This panel closes the back of a wheeled cabinet that houses a controller. Warm air must get out through it, no finger may get in, and a fitter working alone takes it off for service. We build 300 cabinets a year.

Datum: the middle of the back opening, seen from outside. The frame has M6 threads at 417 mm to each side, at heights −332, 0 and +332. It is welded, so expect them to be a few tenths out. The neighbouring panels' edges stand 429.5 mm to each side. The worktop's underside is at +393.8 and the floor plate's underside at −401.7, and the panel should cover both the frame and the floor plate's edge. The frame posts reach inward to 404 mm from the middle. An M6 earth screw goes through at 370 right, 225 down.

A flat sheet is enough, since nothing loads it but a knock. It is DC01 steel, 1.52 mm thick, laser cut and powder coated, 857 × 795 mm. That leaves 1 mm to the panel on each side and 0.5 mm under the worktop. It weighs about 8 kg, which one fitter can lift away.

Six screws hold it, three down each side. Their holes are 7 mm, so each M6 screw has half a millimetre of play every way for the welded frame.

The vents are 242 staggered holes of 6 mm, 68 cm² in all. They are far too small for a finger, and the laser cuts them in the same setting as the outline. The field ends 288 mm from the middle, well inside the posts, so every hole opens into the cabinet and the earth screw sits in whole metal. Powder coat insulates, so a spot 14 mm across round the earth screw's hole is masked on the inside before coating, and the earth tag seats on bare steel.

The model, in FreeCAD:

```python
"""Back panel."""

import FreeCAD as App
import Part
from FreeCAD import Vector

HEIGHT = 965
WORKTOP = 6.35
FLOOR = 7.94
SKIN = 1.52
OPENING = 858
SCREW_EDGE = 12
SCREW_RISE = 332
CASTOR_HEIGHT = 125
PAD = (100, 76.2, 38.1)
BACK_VENTS = (6, 21, 28.5, 23, 28.5)
EARTH_Z = 340
PANEL_EARTH_X = -370
FLOOR_Z = CASTOR_HEIGHT + PAD[2]
FRAME_Z0, FRAME_Z1 = FLOOR_Z + FLOOR, HEIGHT - WORKTOP
MID_Z = (FRAME_Z0 + FRAME_Z1) / 2
SCREW_ROWS = (-SCREW_RISE, 0, SCREW_RISE)
CLEAR = {2: 2.4, 3: 3.4, 4: 4.5, 5: 5.5, 6: 6.6, 8: 9, 10: 11}


def bore(x, y, d):
    """A plain hole through the skin."""
    return Part.makeCylinder(d / 2, SKIN, Vector(x, y, 0))


def block(x, y, z):
    """A box between pairs of coordinates."""
    return Part.makeBox(x[1] - x[0], y[1] - y[0], z[1] - z[0], Vector(x[0], y[0], z[0]))


def span(size):
    return (-size / 2, size / 2)


def vents(pattern):
    """Staggered holes about the origin."""
    _, columns, across, rows, rise = pattern
    return [((c - (columns - 1) / 2) * across, (r - (rows - 1) / 2) * rise) for c in range(columns) for r in range(rows) if (c + r) % 2 == 0]


def back_panel_screws():
    return [bore(x, y, CLEAR[6] + 0.4) for x in span(OPENING - 2 * SCREW_EDGE) for y in SCREW_ROWS]


panel = block(span(OPENING - 1), (FLOOR_Z - MID_Z, FRAME_Z1 - 0.5 - MID_Z), (0, SKIN))
holes = back_panel_screws()
holes.append(bore(-PANEL_EARTH_X, EARTH_Z - MID_Z, CLEAR[6]))
holes.extend(bore(x, y, BACK_VENTS[0]) for x, y in vents(BACK_VENTS))

result = panel.cut(holes)
Part.show(result)
```
